Design the left wall of a welded, floor-standing electrical cabinet; 300 are needed a year. Measured from its lower front outer corner (y rearward, z up), the wall ends at y 698.5 and z 1248.5, and must show no seam. Doors 20 deep close with their face on y 0 between z 100 and 1165; their three hinge arms are welded to a face at y 25, from 26 to 40 inward. Front bands above and below the doors have 40 mm flanges that meet the wall's in mitres. A removable side panel needs an opening from y 112 to 632 at the doors' heights. The rear panel's M6 press nuts need 8.7 holes 24 inward, at z 162.5, 632.5 and 1102.5. M12 lifting bolts pass 24 inward at y 70 and 628.5, with up to 2 kN each, into welded gussets under the top. Warm air must leave above the side panel, with no way in for a 12 mm finger.

A wall without a seam means one sheet, so the two posts, the plinth side and the cap side are cut from a single blank of 2 mm DC01 and bent. Laser and press brake need no special tool at 300 a year.

The side opening leaves a front post 87 mm deep and a rear one of 66.5. Each gets a 40 mm flange. At the front it forms the jamb at y 25 and ends exactly where the hinge feet end. Reliefs 2 mm high at the jamb's ends let it fold free of plinth and cap.

Top and bottom flanges are also 40 wide and mitred at the front for the bands. The top one passes the lifting bolts in 13.5 mm holes; the gussets beneath it spread the 2 kN.

Air leaves through 51 upright slots of 47 × 4 mm at a pitch of 10. That is about 94 cm², and 4 mm stops a finger.

The part in CadQuery (millimetres):

```python
"""Side frame left."""

import cadquery as cq

RIGHT, REAR, FRONT, UP, DOWN = (cq.Vector(*v) for v in ((1, 0, 0), (0, 1, 0), (0, -1, 0), (0, 0, 1), (0, 0, -1)))
CLEAR = {3: 3.4, 4: 4.5, 5: 5.5, 6: 6.6, 8: 9, 10: 11, 12: 13.5}
CLINCH = {5: (6.4, 8.7, 2), 6: (8.7, 11, 4)}  # shank, body, height
WIDTH, DEPTH, HEIGHT = 780, 700, 1250
SKIN, FRAME = 1.5, 2  # sheet of doors and panels, and of the frame
BEND = 2 * FRAME  # outside radius of the frame's bends
SIDE, BACK, TOP = WIDTH / 2, DEPTH - SKIN, HEIGHT - SKIN
PLINTH, CAP_Z = 100, 1165  # the door opening lies between them
MIDDLE_Z = (PLINTH + CAP_Z) / 2
FLANGE = 40
JAMB_Y = 25
SLOT_COUNT, SLOT_PITCH, SLOT_W, SLOT_H, SLOT_Z = 51, 10, 4, 47, 1206
BAY_Y, BAY_W = 372, 520  # opening for a side panel: its middle and width
LIFT_IN = 24
LIFT_Y = 70
REAR_SCREW_X, REAR_SCREW_Z = 366, (MIDDLE_Z - 470, MIDDLE_Z, MIDDLE_Z + 470)


def span(size, middle=0):
    return middle - size / 2, middle + size / 2


def patch(u, v):
    """A rectangle of the side's sheet between two pairs of limits."""
    return (
        cq.Workplane("YZ")
        .moveTo(sum(u) / 2, sum(v) / 2)
        .rect(u[1] - u[0], v[1] - v[0])
        .extrude(FRAME)
    )


def fold(start, end, out):
    """Folds a flange up from the edge of a flat. start and end lie on the outside corner; out points away from the flat."""
    normal = out.cross(RIGHT)
    length = (cq.Vector(*end) - cq.Vector(*start)).dot(normal)
    return (
        cq.Workplane(cq.Plane(origin=start, xDir=out, normal=normal))
        .moveTo(-2.5 * FRAME, 0)
        .lineTo(-BEND, 0)
        .tangentArcPoint((0, BEND), relative=False)
        .lineTo(0, FLANGE)
        .lineTo(-FRAME, FLANGE)
        .lineTo(-FRAME, BEND)
        .tangentArcPoint((-BEND, FRAME), relative=False)
        .lineTo(-2.5 * FRAME, FRAME)
        .close()
        .extrude(length)
    )


def make_side_frame_left():
    """Origin: outer face, front, floor. Posts, cap side and plinth side are one sheet."""
    side = patch((0, BACK - BEND), (BEND, TOP - BEND))
    side = side.cut(patch((0, JAMB_Y + BEND), (PLINTH, CAP_Z)))  # the door's edge lies here
    for z in (PLINTH, CAP_Z - FRAME):  # bend reliefs
        side = side.cut(patch((0, JAMB_Y + BEND + FRAME / 2), (z, z + FRAME)))
    side = side.cut(patch(span(BAY_W, BAY_Y), (PLINTH, CAP_Z)))
    slots = (
        cq.Workplane("YZ", origin=(0, BAY_Y, SLOT_Z))
        .rarray(SLOT_PITCH, 1, SLOT_COUNT, 1)
        .slot2D(SLOT_H, SLOT_W, 90)
        .extrude(FRAME)
    )
    side = side.cut(slots)

    side = side.union(fold((0, JAMB_Y, PLINTH + FRAME), (0, JAMB_Y, CAP_Z - FRAME), FRONT))
    side = side.union(fold((0, BACK, BEND), (0, BACK, TOP - BEND), REAR))
    for z, out in ((0, DOWN), (TOP, UP)):
        side = side.union(fold((0, BEND, z), (0, BACK - BEND, z), out))
        mitre = (
            cq.Workplane("XY", origin=(0, 0, z))
            .polyline([(BEND, BEND), (FLANGE, FLANGE), (FLANGE, BEND)])
            .close()
            .extrude(-out.z * FRAME)
        )
        side = side.cut(mitre)

    lift_holes = (
        cq.Workplane("XY", origin=(0, 0, TOP))
        .pushPoints([(LIFT_IN, y) for y in (LIFT_Y, BACK - LIFT_Y)])
        .circle(CLEAR[12] / 2)
        .extrude(-FRAME)
    )
    rear_holes = (
        cq.Workplane("XZ", origin=(0, BACK, 0))
        .pushPoints([(SIDE - REAR_SCREW_X, z) for z in REAR_SCREW_Z])
        .circle(CLINCH[6][0] / 2)
        .extrude(FRAME)
    )
    return side.cut(lift_holes).cut(rear_holes)


result = make_side_frame_left()
```
